A short belt-drive shaft of 10 mm runs in two 6000 ball bearings, whose outer rings sit against shoulders 8 mm apart in the housing. Something must keep the inner rings at the same distance when a nut on the shaft clamps the whole stack with up to 5 kN. The inner rings are 15.1 mm across at their faces, and the housing's bore between the bearings is 23 mm. It turns with the shaft, lightly oiled; 300 are needed a year.

The piece is a short tube in compression, and its length matters most: if it were short, the nut would load the balls sideways; if long, the bearings would have play. So it is 8 mm long like the housing's shoulder, and both ends are faced. Ordinary turning may miss that by 0.1 mm, while these bearings give way by only a few hundredths before their balls are loaded. The tube's length and the width of the housing's shoulder must therefore each be held to 8 ±0.01 mm.

It is turned and parted from free-cutting steel bar, which machines quickly with clean faces. The outside is 14 mm. That keeps it on the inner rings, whose faces are 15.1 across, and well away from seals and housing. The bore is 10.2 mm, so it slides over the shaft and the ends, not the bore, set its position.

The wall is then 1.9 mm and its section 72 mm². At 5 kN that is 69 MPa, low for this steel. No groove or chamfer is needed.

CAD program (build123d, mm):

```python
"""Bearing spacer."""

import math
from build123d import *

UP = (Align.CENTER, Align.CENTER, Align.MIN)
CENTRE = [(0, 0)]
BEARING_BORE = 10
BEARING_GAP = 8
SPACER_D = 14
SPACER_BORE = BEARING_BORE + 0.2


def bored(points, d, start, end, lead=0.0, plane=Plane.XY):
    """Round holes from height start to height end, with a lead-in at the start."""
    way = math.copysign(1, end - start)
    with Locations(plane), Locations(*[(x, y, min(start, end)) for x, y in points]):
        Cylinder(d / 2, abs(end - start), align=UP, mode=Mode.SUBTRACT)
    if lead:
        with Locations(plane), Locations(*[(x, y, start + way * lead / 2) for x, y in points]):
            Cone(*(d / 2 + lead, d / 2)[::int(way)], lead, mode=Mode.SUBTRACT)


bore = SPACER_BORE
outside = SPACER_D
length = BEARING_GAP

with BuildPart() as part:
    Cylinder(outside / 2, length, align=UP)
    bored(CENTRE, bore, 0, length)

result = part.part
```
